A motor driver board, 72 × 62 × 1.6 mm with holes at 63 × 53 mm, rides behind the heel of a child's exoskeleton, and this part carries it on the flat face of the ankle drive's cover. From the board's centre, that face has bosses for 2.9 mm thread-forming screws at (−21, −17), (−21, 13) and (21, −17), and the motor leads come through a 14 × 11 mm opening centred at (−25, 26), which their largest plug passes. Above the board's middle the face ends at x = −16, with open air beyond; on the other leg all of this is mirrored left to right. Thin sensor leads arrive from the side at mid-height. A deep lid, 80 × 70 mm outside, closes over the board with screws through the board's holes. Depth sticks out behind the child's heel, so keep it small; 60 a year.

The lid already gives room above the board, so this part only needs room for the leads beneath it. It is a tray 9 mm deep, with 1.4 mm walls and floor. Four posts hold the board 6 mm above the floor and flush with the rim. Each post has a 2.3 mm pilot hole, and the lid's screws clamp lid, board and tray together.

The tray is made as a left and a right one, mirror images, each with three screw holes and one 14 × 11 mm plug opening. A single tray for both legs would need them repeated left and right, but a spare opening at (20, 26) and a spare screw hole at (21, 13) lie beyond the cover's face, and through the opening a child's finger or splashed water can reach the live underside of the board. The opening stands at x = −20 to clear the posts and shares only 9 mm of width with the cover's, so the plugs go through the tray before it is screwed down. It reaches 3 mm past the edge of the cover's face, to x = −13, so once the tray is screwed down, a strip of soft self-adhesive foam, 3 mm thick, is stuck on its floor and pressed down into that gap against splashes. The end wall nearer the plug opening has a 5 mm slot, open at the rim, so the side leads are laid in with their plugs on and the lid shuts them in. They come from that side only, and a slot in the other end wall would let splashes in under the board.

At 60 a year a mould would never pay. Printed in PA12, the posts, opening and slot cost nothing extra, nor does making a left and a right, and the tray takes knocks at heel height.

CAD program (CadQuery, mm):

```python
"""Ankle tray."""

import cadquery as cq

CLEAR = {3: 3.4, 4: 4.5, 5: 5.5}
PILOT = 2.3  # for thread-forming screws of 2.9
BOX_H = 70
BOX_L = 80
TRAY_DEPTH = 9
WALL = 1.4
BOARD_T = 1.6
BOARD_HOLES = (63, 53)
BOX_LEAD = (-20, 26)
TRAY_MOUNTS = [(-21, -17), (-21, 13), (21, -17)]
PLUG_WAY = (14, 11, 2)
SIDE = 1  # the left leg's tray; -1 gives the right leg's, its mirror image


def panel(width, height, radius, start, end, centre=(0, 0)):
    """A plate with rounded corners, from start to end in z."""
    return (
        cq.Workplane("XY", origin=(*centre, start))
        .rect(width, height)
        .extrude(end - start)
        .edges("|Z")
        .fillet(radius)
    )


def driver_tub(length, depth, post_from):
    tub = panel(length, BOX_H, 3, 0, depth).cut(
        panel(length - 2 * WALL, BOX_H - 2 * WALL, 1.4, WALL, depth)
    )
    hole_y, wall_y = BOARD_HOLES[1] / 2, BOX_H / 2 - 4
    posts = (
        cq.Workplane("XY", origin=(0, 0, post_from))
        .rarray(BOARD_HOLES[0], hole_y + wall_y, 2, 2)
        .slot2D(wall_y - hole_y + 7, 7, 90)
        .extrude(depth - BOARD_T - post_from)
    )
    pilot_from = max(depth - 10, 1)
    pilots = (
        cq.Workplane("XY", origin=(0, 0, pilot_from))
        .rarray(*BOARD_HOLES, 2, 2)
        .circle(PILOT / 2)
        .extrude(depth - pilot_from)
    )
    return tub.union(posts).cut(pilots)


mount_holes = cq.Workplane("XY").pushPoints(TRAY_MOUNTS).circle(CLEAR[3] / 2).extrude(WALL)
plug_way = panel(*PLUG_WAY, 0, WALL, BOX_LEAD)  # a foam strip shuts it where it passes the edge of the cover's face
lead_way = (
    cq.Workplane("YZ")
    .center(0, (4.5 + TRAY_DEPTH) / 2)
    .slot2D(TRAY_DEPTH - 4.5 + 5, 5, 90)
    .extrude(-BOX_L)
)  # the lid shuts the leads in

result = driver_tub(BOX_L, TRAY_DEPTH, WALL).cut(mount_holes).cut(plug_way).cut(lead_way)
if SIDE < 0:
    result = result.mirror("YZ")
```
